- Carries a vertical screw lift that hangs under a machine's deck.
- Datum: screw axis, top face; x across, y rearward.
- Four hanging spacers at (±112, ±108): 20 across, pilots 11.92 × 2.5, M6 threads.
- Screw support: pilot 36, four M4 on radius 22 at 45°.
- Four ball bushes at (±42, ±42): body 28, four M4 on radius 19 at 45°.
- Servo, 60 square, hanging through at y 111.4; its sockets reach x 39 and it slides ±3 in y. Its mount takes M5 at x ±52, 20 either side of that centre.
- Belt-tension bar: M4 at (±25, 153).
- Stop buffers below: M6 at (±46, 0). Sensor bracket below: M4 at (90, ±18).
- Cable-tie saddles: M4 at (112, 90) below, and at x 50 halfway up the front edge.
- The stage's wires dip through near (−9, −63) on an 18 wide bracket.
- Load: 2,000 N along the screw, either way.
- Room: x ±150, y −140 to 164.
- 60 a year.

Screw, bushes and spacers only run freely if their seats are parallel and in place, so one milled plate holds them all and those seats are bored in one set-up. 6061 keeps it light.

The plate is 250 × 279 × 15. Taken as a beam 216 long between the spacers, 2,000 N gives 2,000 × 216 / 4 = 108,000 N mm. Across the screw's bore and the buffer holes 202 mm of width remain, so the stress is about 14 MPa and the sag about 0.1 mm.

The spacers' pilots sit in 12 mm recesses, which centre the whole lift, with clearance holes for M6 below.

The servo's window is 84 × 70: wide enough for the sockets, and long enough for 60 plus 6 of belt adjustment. A second window, 34 × 36, lets the wire bracket and its bundle pass. Everything else screws into threads in the plate, so no nuts are needed underneath.

The model, in FreeCAD:

```python
"""Lift plate. The origin lies on the screw's axis at the underside; the top face, the brief's datum, is at z 15."""

import math
import FreeCAD as App
import Part
from FreeCAD import Vector


def corners(x, y):
    return [(-x, -y), (-x, y), (x, -y), (x, y)]


def polar(r, angle):
    return r * math.cos(math.radians(angle)), r * math.sin(math.radians(angle))


def circle_of(r, count, start=0):
    return [polar(r, start + k * 360 / count) for k in range(count)]


PITCH = {3: 0.5, 4: 0.7, 5: 0.8, 6: 1, 8: 1.25, 10: 1.5, 12: 1.75}
CORE = {3: 2.5, 4: 3.3, 5: 4.2, 6: 5, 8: 6.8, 10: 8.5, 12: 10.2}
CLEAR = {3: 3.4, 4: 4.5, 5: 5.5, 6: 6.6, 8: 9}
SIDES = (-1, 1)
UP = Vector(0, 0, 1)
FRONT = Vector(0, -1, 0)
CORNER = 6  # the radius in milled windows
SPIGOT_H = 3
LIFT_PLATE_T = 15
LIFT_PLATE_W = 250
LIFT_PLATE_Y = (-121, 158)
SPACERS = corners(112, 108)
SPACER_PILOT = (12, 2.5)
RODS = corners(42, 42)
BUSH_D = 28
BUSH_HOLES = circle_of(19, 4, 45)
BUSH_SCREWS = [(x + u, y + v) for x, y in RODS for u, v in BUSH_HOLES]
SUPPORT_PILOT = 36
SUPPORT_SCREWS = circle_of(22, 4, 45)
BELT_PITCH = 5
BELT_TEETH = 75
SCREW_TEETH = 40
MOTOR_TEETH = 20
SCREW_R, MOTOR_R = (teeth * BELT_PITCH / (2 * math.pi) for teeth in (SCREW_TEETH, MOTOR_TEETH))
BELT_RUNS = BELT_PITCH * (BELT_TEETH - (SCREW_TEETH + MOTOR_TEETH) / 2)
MOTOR_Y = (BELT_RUNS + math.sqrt(BELT_RUNS**2 - 8 * (SCREW_R - MOTOR_R) ** 2)) / 4
MOTOR_PLATE = (124, 64, 8)
MOTOR_SLOTS = corners(52, 20)
MOTOR_WINDOW = (84, 70)
TENSION_BAR = (90, 10, MOTOR_PLATE[2])
TENSION_BAR_Y, TENSION_BAR_HOLES = LIFT_PLATE_Y[1] - TENSION_BAR[1] / 2, [(-25, 0), (25, 0)]
TENSION_BAR_SCREWS = [(x, TENSION_BAR_Y) for x, _ in TENSION_BAR_HOLES]
BUFFERS = [(s * 46, 0) for s in SIDES]
CABLE_SLOT_AT, CABLE_SLOT = (0, -63), (34, 36)
SENSOR_WEB_X = 72
SENSOR_BRACKET_SCREWS = [(18, -18), (18, 18)]
LIFT_TIES = {"motor": (112, 90, 55)}
LOOP_TIE_X = 50


def level(points, z):
    return [Vector(x, y, z) for x, y in points]


def rounded_block(x, y, width, length, radius):
    """A block as thick as the plate, centred on x, y, with rounded upright edges."""
    block = Part.makeBox(width, length, LIFT_PLATE_T, Vector(x - width / 2, y - length / 2, 0))
    return block.makeFillet(radius, [e for e in block.Edges if e.BoundBox.ZLength > LIFT_PLATE_T / 2])


def drill(places, d, deep, out=UP):
    return [Part.makeCylinder(d / 2, deep, place, out * -1) for place in places]


def tap_blind(places, size, deep, out=UP):
    return drill(places, size, deep, out) + drill(places, CORE[size], deep + 3 * PITCH[size], out)


plate = rounded_block(0, sum(LIFT_PLATE_Y) / 2, LIFT_PLATE_W, LIFT_PLATE_Y[1] - LIFT_PLATE_Y[0], 10)
plate = plate.cut(rounded_block(0, MOTOR_Y, *MOTOR_WINDOW, CORNER))
plate = plate.cut(rounded_block(*CABLE_SLOT_AT, *CABLE_SLOT, CORNER))

holes = []
for d, points in ((SUPPORT_PILOT, [(0, 0)]), (BUSH_D, RODS), (CLEAR[6], SPACERS), (6, BUFFERS), (5, [(x, MOTOR_Y + y) for x, y in MOTOR_SLOTS]),
                  (4, BUSH_SCREWS + SUPPORT_SCREWS + TENSION_BAR_SCREWS + [(SENSOR_WEB_X + x, y) for x, y in SENSOR_BRACKET_SCREWS] + [tie[:2] for tie in LIFT_TIES.values()])):
    holes += drill(level(points, LIFT_PLATE_T), d, LIFT_PLATE_T)
holes += drill(level(SPACERS, LIFT_PLATE_T), SPACER_PILOT[0], SPIGOT_H)
holes += tap_blind([Vector(LOOP_TIE_X, LIFT_PLATE_Y[0], LIFT_PLATE_T / 2)], 4, 10, FRONT)

result = plate.cut(holes).removeSplitter()
Part.show(result)
```
